Body of an air-driven centrifuge rotor; 500 a year. Heights are from its tip, on the axis.

- **Tubes:** six, 4.8 × 19.9 mm, thin-walled, round-bottomed, at 30° to the axis. Bottoms centred at radius 15.1, height 13.2 mm. Each sample presses outwards with 350 N.
- **Stator:** 100° cone, starting 9.5 mm across. Six air jets drive the body on a 24 mm circle; smooth outside 33 mm.
- **Brake bushing:** PTFE, 7.1 (0/−0.03) × 6.9 mm, 0.3 mm end chamfers; pressed in from the tip, never proud.
- **Cap:** polyethylene disc, 22.45 ±0.03 × 0.25 mm; snaps in above the tubes by finger and stays bowed.
- **Duty:** 92,000 rpm, stress below a third of yield, 2 to 40 °C. Spills must collect inside. Washed with detergent and ethanol.
- **Limits:** 39 mm diameter; 50 g.
- **Handling:** lifted by fingers at the top.

At 16 cm³ the body weighs 45 g in aluminium 7075-T6; titanium would weigh 71 g. The webs are estimated at 140 MPa, against a yield of about 500 MPa.

It is turned from bar in two chuckings, bored on five axes between them, and anodised at the end. The cavities are 5 mm in bore, 0.2 mm over the tube. The upper cone runs parallel to them and leaves 1.7 mm of wall; 0.96 mm remains under their bottoms.

Twenty-five scallops, 0.6 mm deep, catch the jets. They share no factor with six, so the jets do not all push at once. They end at 31.6 mm diameter, short of the smooth ring.

The rim's undercut widens from 22.06 to 22.3 mm, so the cap stays bowed beneath the lip. A central well takes spills, and a 24 mm collar gives the fingers a grip. The socket is 7 H7 and 7 mm deep, so the bushing bottoms 0.1 mm inside the tip.

The part in CadQuery (millimetres):

```python
"""Rotor."""

from math import cos, radians, sin, tan
import cadquery as cq

ROTOR_D, ROTOR_H = 38.5, 31
TIP_D, UNDER_SLOPE = 9.5, 40
BAND_H = 2.3
COLLAR_D, COLLAR_H = 24, 3.3
NECK_SLOPE, NECK_R = 40, 0.5
EDGE_BREAK = 0.2
RIM_D, RIM_DEPTH, SEAT_SLOPE = 22, 0.7, 15  # takes the cap; the undercut is square to the seat
LIP_R = 0.1  # leads the cap in without shaving it
DISH_D = 17  # inside it the dish is square to the cavities
RECESS_D, RECESS_DEPTH = 12.7, 6.8
WELL_D = 10.5
WELL_DEPTH, WELL_R = 14, 1  # floor of the well; at top speed the hub bears 95 MPa and the webs 140
TOOL_R = 0.2  # radius in turned inside corners
TUBE_D = 4.8
CAVITIES, CAVITY_D, TUBE_ANGLE, R_MAX = 6, TUBE_D + 0.2, 30, 17.6
BALL_DEPTH = 17.8  # centre of the round bottom; the tube's mouth ends 0.1 under the cap's seat
FLARE_D, FLARE_SLOPE = 5.5, 15  # lead-in, at the dish
FLUTES = 25  # shares no factor with the six drive jets
FLUTE_CIRCLE, FLUTE_DEPTH, FLUTE_R, FLUTE_SWEEP = 24, 0.6, 1, 20  # lens-shaped scallops
SOCKET_D, SOCKET_DEPTH = 7, 7


def slope(degrees):
    return tan(radians(degrees))


BAND_Z = (ROTOR_D - TIP_D) / 2 * slope(UNDER_SLOPE)
SHOULDER_Z = BAND_Z + BAND_H
COLLAR_Z = ROTOR_H - COLLAR_H
NECK_DROP = ((COLLAR_D - ROTOR_D) / 2 + (COLLAR_Z - SHOULDER_Z) * slope(TUBE_ANGLE)) / (slope(NECK_SLOPE) + slope(TUBE_ANGLE))
NECK = (COLLAR_D / 2 - NECK_DROP * slope(NECK_SLOPE), COLLAR_Z - NECK_DROP)
GROOVE = (RIM_D / 2 + RIM_DEPTH * slope(SEAT_SLOPE), ROTOR_H - RIM_DEPTH)
DISH = (DISH_D / 2, GROOVE[1] - (GROOVE[0] - DISH_D / 2) * slope(SEAT_SLOPE))
BRINK = (RECESS_D / 2, DISH[1] - (DISH_D - RECESS_D) / 2 * slope(TUBE_ANGLE))
LEDGE_Z, WELL_Z = ROTOR_H - RECESS_DEPTH, ROTOR_H - WELL_DEPTH
BALL = (R_MAX - CAVITY_D / 2, ROTOR_H - BALL_DEPTH)
CAVITY_L = (BALL[0] - DISH[0]) * sin(radians(TUBE_ANGLE)) + (DISH[1] - BALL[1]) * cos(radians(TUBE_ANGLE))
FLARE_L = (FLARE_D - CAVITY_D) / 2 / slope(FLARE_SLOPE)
FLUTE_REACH = FLUTE_SWEEP + FLUTE_R - FLUTE_DEPTH
FLUTE_CENTRE = (FLUTE_CIRCLE / 2 + FLUTE_REACH * sin(radians(UNDER_SLOPE)),
                (FLUTE_CIRCLE - TIP_D) / 2 * slope(UNDER_SLOPE) - FLUTE_REACH * cos(radians(UNDER_SLOPE)))


def corner(point):
    return cq.selectors.NearestToPointSelector((point[0], point[1], 0))


def turned(sketch):
    return cq.Workplane("XZ").placeSketch(sketch).revolve(360, (0, 0, 0), (0, 1, 0))


def cavity():
    r = CAVITY_D / 2
    return (
        cq.Workplane("XZ")
        .moveTo(0, -r)
        .threePointArc((r * sin(radians(45)), -r * cos(radians(45))), (r, 0))
        .lineTo(r, CAVITY_L - FLARE_L)
        .lineTo(FLARE_D - r, CAVITY_L + FLARE_L)
        .lineTo(0, CAVITY_L + FLARE_L)
        .close()
        .revolve(360, (0, 0, 0), (0, 1, 0))
    )


outside = (
    cq.Sketch()
    .polygon([(0, 0), (TIP_D / 2, 0), (ROTOR_D / 2, BAND_Z), (ROTOR_D / 2, SHOULDER_Z), NECK,
              (COLLAR_D / 2, COLLAR_Z), (COLLAR_D / 2, ROTOR_H), (0, ROTOR_H), (0, 0)])
    .vertices(corner(NECK)).fillet(NECK_R).reset()
    .vertices(corner((COLLAR_D / 2, ROTOR_H))).chamfer(EDGE_BREAK).reset()
)
rotor = turned(outside)

# Undercut rim, cap seat, dish, recess and well
top = (
    cq.Sketch()
    .polygon([(0, WELL_Z), (WELL_D / 2, WELL_Z), (WELL_D / 2, LEDGE_Z), (RECESS_D / 2, LEDGE_Z),
              BRINK, DISH, GROOVE, (RIM_D / 2, ROTOR_H), (COLLAR_D / 2, ROTOR_H), (0, ROTOR_H + 1), (0, WELL_Z)])
    .vertices(corner((RIM_D / 2, ROTOR_H))).fillet(LIP_R).reset()
    .vertices(corner((WELL_D / 2, WELL_Z))).fillet(WELL_R).reset()
    .vertices(corner((RECESS_D / 2, LEDGE_Z))).fillet(TOOL_R).reset()
    .vertices(corner(GROOVE)).fillet(TOOL_R).reset()
)
rotor = rotor.cut(turned(top))

# Socket of the bushing
socket = (
    cq.Sketch()
    .polygon([(0, 0), (SOCKET_D / 2, 0), (SOCKET_D / 2, SOCKET_DEPTH), (0, SOCKET_DEPTH), (0, 0)])
    .vertices(corner((SOCKET_D / 2, SOCKET_DEPTH))).fillet(TOOL_R).reset()
)
rotor = rotor.cut(turned(socket))
rotor = rotor.faces("<Z").edges(cq.selectors.RadiusNthSelector(0)).chamfer(EDGE_BREAK)

# Round-bottomed tube cavities
room = cavity().rotate((0, 0, 0), (0, 1, 0), -TUBE_ANGLE).translate((BALL[0], 0, BALL[1]))
for k in range(CAVITIES):
    rotor = rotor.cut(room.rotate((0, 0, 0), (0, 0, 1), k * 360 / CAVITIES))

# Flutes that the drive jets strike
flute = cq.Workplane(obj=cq.Solid.makeTorus(
    FLUTE_SWEEP, FLUTE_R, cq.Vector(FLUTE_CENTRE[0], 0, FLUTE_CENTRE[1]), cq.Vector(0, 1, 0)))
for k in range(FLUTES):
    rotor = rotor.cut(flute.rotate((0, 0, 0), (0, 0, 1), k * 360 / FLUTES))

result = rotor
```
